Under a submersible, this piece holds a 20 kg drop weight by a 6 pin through the eye of a 10 rod that enters from below; the crane can double the load. With the origin where pin and rod cross, it fits between two rails with faces at y ±130, with M6 screws coming through them at x ±21, and houses a latch actuator (25 diameter, 70 long, 15 stroke, lead at its outer end) that works a pin with a 10 head from port, and a hand-set safety pin from starboard, 6 at the tip and 11.3 behind, with an 8 lever pointing down and the same stroke. Only one pin may be in the eye at a time, both must slide after months in sea water without grease, and four pieces are needed a year.

Both pins slide unlubricated in sea water, so the body itself is the bearing: acetal, which neither corrodes nor seizes on steel. It is milled from a block of 60 × 260 × 45 that just spans the rails.

One line of bores runs through it: 25 for the actuator, 12 for the latch pin's head, 6.2 at the eye and 11.5 for the safety pin. Because both pins share the 6.2 bore, the closing latch must push the other out.

The rod's hole is 10.4 with a wide mouth to guide it in. The safety pin overhangs into the eye from 12.8 of bore. At 400 N the mean pressure is 5.2 MPa, and the overhang raises it to about 33 at the edge, against some 65 that acetal stands.

A slot 23 long stops the 8 lever after 15. An M5 screw behind the actuator holds it in, a second slot frees its lead, and a 4 hole vents the safety bore.

CAD program (build123d, mm):

```python
"""Release body."""

import math
from collections import namedtuple
from functools import cache
from build123d import *

HANDLE = (8, 63)
HANDLE_Y = -123
RELEASE, RELEASE_BOLT, PIN_D, PIN_STROKE, HANGER_D = (60, 260, 45), 21, 6, 15, 10
UP = (0, 0, 1)
DOWN = (0, 0, -1)
PORT = (0, 1, 0)
STARBOARD = (0, -1, 0)
AHEAD = (1, 0, 0)
Recess = namedtuple("Recess", "at way size run", defaults=(700,))
Drilled = namedtuple("Drilled", "at along d depth tap tap_depth sink", defaults=(0, 0, 0))
PITCH = {3: 0.5, 4: 0.7, 5: 0.8, 6: 1, 8: 1.25, 10: 1.5, 12: 1.75, 16: 2, 20: 2.5}


def facing(at, way):
    """The plane at that point which faces that way. Its x runs lengthwise, or to port where it faces along the vehicle."""
    way = Vector(way).normalized()
    across = Vector(PORT if abs(way.X) > 0.99 else AHEAD)
    return Plane(tuple(at), across - way * across.dot(way), way)


def tapped(at, way, d, depth, through=False):
    """A tapped hole; a blind one is drilled three pitches deeper than its thread."""
    return Drilled(at, way, round(d - PITCH[d] + 0.01, 1), depth + 3 * PITCH[d], d, depth + 2 * PITCH[d] * through)


def outline_of(size):
    with BuildSketch() as sketch:
        RectangleRounded(*size) if isinstance(size, tuple) else Circle(size / 2)
    return sketch.sketch


def sink(recesses):
    """Cuts the recesses in the piece that is being built."""
    for r in recesses:
        extrude(facing(r.at, r.way) * outline_of(r.size), r.run, dir=r.way, mode=Mode.SUBTRACT)


@cache
def drill_form(d, depth, tap, tap_depth, mouth):
    r = max(d, tap) / 2
    top = [(mouth / 2, -1), (mouth / 2, 0), (r, mouth / 2 - r)] if mouth else [(r, -1)]
    thread = [(r, tap_depth), (d / 2, tap_depth)] if tap else []
    with BuildPart() as form:
        revolve(section([(0, -1), *top, *thread, (d / 2, depth), (0, depth + 0.3 * d)]), Axis.Z)
    return form.part


def drill(holes):
    """Cuts the holes in the piece that is being built, threads at their major diameter."""
    add([facing(h.at, h.along) * drill_form(h.d, h.depth, h.tap, h.tap_depth, h.sink) for h in holes], mode=Mode.SUBTRACT)


def section(points, plane=Plane.XZ):
    """A closed outline. A third number is the radius of the arc that leads to that point: positive bulges to the right."""
    with BuildSketch(plane) as sketch:
        with BuildLine():
            for a, b in zip(points, [*points[1:], points[0]]):
                if math.dist(a[:2], b[:2]) > 1e-6:
                    RadiusArc(a[:2], b[:2], -b[2]) if len(b) > 2 else Line(a[:2], b[:2])
        make_face()
    return sketch.sketch


QUARTERS = [(side, level) for level in (1, -1) for side in (1, -1)]
PIN_Y, ACTUATOR_Y, ACTUATOR_D = (-9, 14, 26), (41, 111), 25  # drawn back, the tip is 0.8 clear of the hanger's hole
BACKSTOP_Y, LATCH_CABLE_Y = ACTUATOR_Y[1] + 2.55, 123  # an M5 screw stands behind the case
SAFETY_Y = (PIN_Y[0] - 0.3, -35, -129.5)
SAFETY_BORE = 11.5
SAFETY_FLOOR_Y = SAFETY_Y[1] + PIN_STROKE + 2


def release_bores():
    return [Recess((0, ACTUATOR_Y[0], 0), PORT, ACTUATOR_D), Recess((0, PIN_Y[1], 0), PORT, 12), Recess((0, SAFETY_FLOOR_Y, 0), STARBOARD, SAFETY_BORE)]


def release_slots():
    """One for the safety pin's handle, whose ends stop it; one for the actuator's lead, open to the end of the body."""
    return [Recess((0, HANDLE_Y + PIN_STROKE / 2, 0), DOWN, (HANDLE[0] + 0.2, HANDLE[0] + PIN_STROKE, HANDLE[0] / 2)), Recess((0, LATCH_CABLE_Y + 10, 0), UP, (8.2, 28, 4))]


def release_holes():
    top = RELEASE[2] / 2
    return ([Drilled((0, 0, -top), UP, HANGER_D + 0.4, RELEASE[2] + 1, sink=HANGER_D + 8), Drilled((0, PIN_Y[1], 0), STARBOARD, PIN_D + 0.2, PIN_Y[1] - SAFETY_FLOOR_Y + 1),
             Drilled((0, SAFETY_FLOOR_Y - 3, top), DOWN, 4, top - 3), tapped((0, BACKSTOP_Y, top), DOWN, 5, top - ACTUATOR_D / 2, True)]  # a vent, and the backstop
            + [tapped((dx * RELEASE_BOLT, side * RELEASE[1] / 2, 0), (0, -side, 0), 6, 17) for dx, side in QUARTERS])


with BuildPart() as body:
    Box(*RELEASE)
    sink(release_bores() + release_slots())
    drill(release_holes())

result = body.part
```
